Housing for a robot joint; 120 a year. z runs along the axis from its front face.

On the axis:
- turning flange, 139 across, entering to z = 2;
- PTFE ring round it, 150 across with a 139.4 bore, pressed on the front face to keep coolant out;
- gear ring, 110 across, seated at z = 61.8, with twelve M5 screws on a 100 circle entering 11.2 mm;
- shaft seal 32 x 4 from 63.8, bearing 37 x 7 from 68.3;
- bonded stator, 100 across, 25 long, from 85.8, its windings 6 longer each way;
- motor flange on z = 119.3, four M4 at radius 54, at 30, 180, 270 and 330 degrees.

At the side, axis z = 84, the next link's 135.9 spigot enters at x = 91, 12 deep, with twelve M5 threads at x = 85. A 145 bore rubber band covers them. The plastic cap, 150 across, sits on a gasket squeezed to 2 mm, whose lower face crosses the axis at z = 139, rising 17 degrees toward the side.

Wires pass from cap to side opening. Grease stays in front, coolant outside. Peak torque 330 N m.

A barrel meets a side port, with a flange and a motor sleeve inside. Milled from solid, that would be mostly chips, and 120 a year won't repay a die. I sand cast it in A356 on one core, then machine it.

The barrel is 150 mm across with a 4.5 mm wall. The side opening cuts it half away, so peak torque leaves through the port's neck, 148 mm across with the same wall, and bends it by only 330,000 / (π x 71.75² x 4.5) = 4.5 MPa; the wall is set by casting and stiffness. A 17 mm thick inner flange takes the gear ring in front and the bearing behind. It has room for M5 threads 12.5 mm deep, and an O-ring groove that keeps the grease in.

The stator sits in a sleeve with an 8 mm wall, which also takes the M4 threads. Around it, space is left for the wires to reach the port. Seal, bearing and stator bores have lead-ins.

The port's collar steps down to 147 mm for the band. The rear rim is cut at 17 degrees, flat for a gasket. The outside is painted.

The part in CadQuery (millimetres):

```python
"""Large housing."""

import math
import cadquery as cq

PITCH = {4: 0.7, 5: 0.8}
CLEAR = {5: 5.5}
SUNK_HEAD = 2.24  # ISO 10642: across, in thread diameters
SUNK_BELOW = 0.25  # a head in a round wall lies this far under it
GAP = 1
COLLAR_IN = 1.5
RIM_SLOPE = 17
SLIP = 0.04
BOND = 0.06
SEAL_LIP = 1
SEAL_GAP = 0.5
LEAD_IN = 0.5
GEAR_CORD, GEAR_GROOVE = 1, (1.5, 0.75)  # O-rings on the gear's faces, and their grooves: wide, deep

# z runs from the housing's front face to the cap, x to the side port
radius = 75
wall = 4.5
cross = 84  # front face to the port's axis
port = 91  # axis to the port's face
blend = 10
collar = 12
spigot = 136
seam = (5, 12, 14)  # radial screws: thread, count, length
rim = 55  # over the port's axis, on the centre line
outer_z = 8
cup_z = 24
gear_d = 110  # strain wave set
gear_w = 14
pitch_d = 81.3
cup = 23.8
gear_screws = (5, 12, 65, 100)  # thread, count, length, circle; class 12.9
gear_ring = 87  # its O-rings' bore, inside the screws
web = 17  # the housing's front flange
motor_d = 100  # frameless motor
stack = 25
turns = 6
motor_rim = 2.2
sleeve = 116
bearing = (6805, 25, 37, 7)
seal = (32, 4)
back_t = 6  # rear flange
back_screws = (4, (30, 180, 270, 330), 14)  # thread, angles, length

# The stack of heights that follows from the sizes
collar_r, lip_r = radius - COLLAR_IN, spigot / 2 + 1.5
seam_z = -GAP - collar / 2
face_z = 2  # the output bearing's face
spline_z = cup_z + cup
web_z = spline_z + gear_w
seal_z = web_z + 1 + SEAL_LIP
front_bearing_z = seal_z + seal[1] + SEAL_GAP
floor_z = web_z + web
stack_z = floor_z + 1 + turns
pilot_z = stack_z + stack + turns + 1  # the rear flange's inner face
sleeve_z = pilot_z + 1.5

UP = (True, True, False)
port_axis = cq.Plane(origin=(0, 0, cross), xDir=(0, 0, -1), normal=(1, 0, 0))


def tapped(places, thread, depth, way):
    """Threaded holes with their core drilled deeper; way is 1 if the metal lies above the face."""
    d = round(thread - PITCH[thread] + 0.001, 1)
    threads = places.circle(thread / 2).extrude(way * depth)
    cores = places.circle(d / 2).extrude(way * (depth + 2 * PITCH[thread]))
    return threads.union(cores)


# Barrel and side port, blended, and longer than the housing at all three ends
skin = (
    cq.Workplane("XY", origin=(0, 0, -15))
    .cylinder(cross + radius + 40, radius, centered=UP)
    .rotate((0, 0, 0), (0, 0, 1), 180)
    .union(cq.Workplane(port_axis).cylinder(port + 15, radius - 1, centered=UP))
)
skin = skin.edges().filter(lambda e: e.geomType() not in ("CIRCLE", "LINE")).fillet(blend)

# Front face, port face and sloping rim
slope = math.tan(math.radians(RIM_SLOPE))
far = radius + 25
ends = (
    cq.Workplane("XZ")
    .polyline([
        (-far, 0),
        (port, 0),
        (port, cross + rim + port * slope),
        (-far, cross + rim - far * slope),
    ])
    .close()
    .extrude(far, both=True)
)
housing = skin.intersect(ends)

# What the core leaves hollow
inside = radius - wall
step_x = port - collar - 1
room = (
    cq.Workplane("XY", origin=(0, 0, -30))
    .cylinder(cross + radius + 60, inside, centered=UP)
    .rotate((0, 0, 0), (0, 0, 1), 180)
    .union(cq.Workplane(port_axis).cylinder(step_x, inside - 1, centered=UP))
    .union(
        cq.Workplane(port_axis)
        .workplane(offset=step_x)
        .cylinder(collar + 43, spigot / 2, centered=UP)
    )
)

# front flange and motor sleeve
front, hub = web_z - 2, seal[0] / 2 - 1.5
bore = motor_d / 2 - motor_rim + 0.6
turn_in = (
    cq.Workplane("XZ")
    .moveTo(hub, front)
    .lineTo(inside + 1, front)
    .lineTo(inside + 1, floor_z)
    .lineTo(sleeve / 2 + 3, floor_z)
    .tangentArcPoint((-3, 3))
    .lineTo(sleeve / 2, sleeve_z)
    .lineTo(bore, sleeve_z)
    .lineTo(bore, floor_z)
    .lineTo(hub, floor_z)
    .close()
    .revolve(360, (0, 0, 0), (0, 1, 0))
)
housing = housing.cut(room.cut(turn_in))

# step for the band
band = (
    cq.Workplane(port_axis)
    .workplane(offset=port - collar)
    .circle(radius + 8)
    .circle(collar_r)
    .extrude(collar)
)
housing = housing.cut(band)
housing = housing.faces(">X").edges(cq.selectors.RadiusNthSelector(0)).chamfer(0.4)

# Turned bores, from the mouth to the stator's seat
mouth_r = max(lip_r + 0.5, radius - wall + 0.8)
generator_r = pitch_d / 2 + 1
shoulder_r = (seal[0] - 3) / 2
seal_r = seal[0] / 2
bearing_r = (bearing[2] + SLIP / 4) / 2
stator_r = (motor_d + BOND) / 2
(wide, deep), middle = GEAR_GROOVE, gear_ring + GEAR_CORD
bores = (
    cq.Workplane("XZ")
    .polyline([
        (0, 0),
        (mouth_r, 0),
        (mouth_r, face_z + 0.5),
        (gear_d / 2, face_z + 0.5),
        (gear_d / 2, web_z),
        ((middle + wide) / 2, web_z),
        ((middle + wide) / 2, web_z + deep),
        ((middle - wide) / 2, web_z + deep),
        ((middle - wide) / 2, web_z),
        (generator_r, web_z),
        (generator_r, seal_z - SEAL_LIP),
        (shoulder_r, seal_z - SEAL_LIP),
        (shoulder_r, seal_z),
        (seal_r, seal_z),
        (seal_r, front_bearing_z - LEAD_IN),
        (seal_r + LEAD_IN, front_bearing_z),
        (bearing_r, front_bearing_z),
        (bearing_r, floor_z - LEAD_IN),
        (bearing_r + LEAD_IN, floor_z),
        (bearing_r + LEAD_IN, stack_z),
        (stator_r, stack_z),
        (stator_r, sleeve_z - LEAD_IN),
        (stator_r + LEAD_IN, sleeve_z),
        (0, sleeve_z),
    ])
    .close()
    .revolve(360, (0, 0, 0), (0, 1, 0))
)
housing = housing.cut(bores)

# Gear screws
d, count, length, circle = gear_screws
gear_places = cq.Workplane("XY", origin=(0, 0, web_z)).polarArray(circle / 2, 0, 360, count)
gear_depth = round(length - web_z + outer_z + 1.6 * PITCH[d], 1)
housing = housing.cut(tapped(gear_places, d, gear_depth, 1))

# Rear flange's screws
d, angles, length = back_screws
back_r = (motor_d + sleeve) / 4
back_places = cq.Workplane("XY", origin=(0, 0, sleeve_z)).pushPoints(
    [(back_r * math.cos(math.radians(a)), back_r * math.sin(math.radians(a))) for a in angles]
)
housing = housing.cut(tapped(back_places, d, length - back_t + 1.5, -1))

# Countersunk holes of a seam, under its band
d, count, _ = seam
r = CLEAR[d] / 2
sink_r = (SUNK_HEAD * d + 2 * SUNK_BELOW) / 2
depth = collar_r - spigot / 2 + 0.5
sunk_hole = (
    cq.Workplane("XZ")
    .polyline([(0, 1), (sink_r + 1, 1), (r, r - sink_r), (r, -depth), (0, -depth)])
    .close()
    .revolve(360, (0, 0, 0), (0, 1, 0))
    .rotate((0, 0, 0), (0, 0, 1), 37)
    .translate((port + GAP + seam_z, 0, cross + collar_r))
)
for k in range(count):
    housing = housing.cut(sunk_hole.rotate((0, 0, cross), (1, 0, cross), (180 + 360 * k) / count))

result = housing
```
